Each cleat of a robot's tracks is a piece of rubber hose, held to the chain by two blind rivets through one wall. Alone, the rivets would tear out of the rubber. This part lies inside the hose and takes their pull.

- Hose: 16 mm outside, 10 mm bore, 70 mm long.
- Rivets: 3 mm, 29.3 mm apart, centred on the hose's length. Their set ends are 4.5 mm across.
- Load: if one cleat catches an edge, it takes a track's whole pull of 700 N, or 350 N per rivet, in any direction.
- It must not cut the hose, which flexes at every turn.
- Damp and grit collect in the bore.
- 364 a year.

Without help, two 4.5 mm rivet ends would press on about 16 mm² of rubber, 45 MPa at 700 N. A flat strip of 50 × 6 mm offers some 280 mm² once the rubber has bedded against it, or 2.5 MPa.

Its width of 6 mm lies easily in the 10 mm bore and leaves 1.4 mm beside each 3.2 mm hole. At 2 mm thick, a rivet bears on the hole's edge with 350 / (3 × 2) = 58 MPa, which is little for stainless steel. The strip ends 10 mm inside the hose, so the cleat's ends stay soft.

With 364 to make, the shape has to be plain: stock flat bar cut to length, with both holes drilled in a jig. Tumbling then rounds the edges of the whole batch at once, so that they don't cut the rubber.

CAD program (build123d, mm):

```python
"""Cleat strip. Lies in the hose under both rivets, which would else tear out."""

from build123d import *

RIVET_SPAN = 29.3
CLEAT_HOLE = 3.2
STRIP_L = 50
STRIP_W = 6
STRIP_T = 2
ON_FLOOR = (Align.CENTER, Align.CENTER, Align.MIN)


def row(pitch, count=2, z=0):
    return [Pos((k - (count - 1) / 2) * pitch, 0, z) for k in range(count)]


STRIP_HOLES = row(RIVET_SPAN, 2, STRIP_T)


def barrel(d, z0, z1, mode=Mode.ADD):
    with Locations((0, 0, (z0 + z1) / 2)):
        Cylinder(d / 2, abs(z1 - z0), mode=mode)


def bore(d, z0, z1):
    barrel(d, z0, z1, Mode.SUBTRACT)


def drill(d, depth, places):
    with Locations(*places):
        bore(d, -depth, 0)


with BuildPart() as strip:
    Box(STRIP_L, STRIP_W, STRIP_T, align=ON_FLOOR)
    drill(CLEAT_HOLE, STRIP_T, STRIP_HOLES)

result = strip.part
```
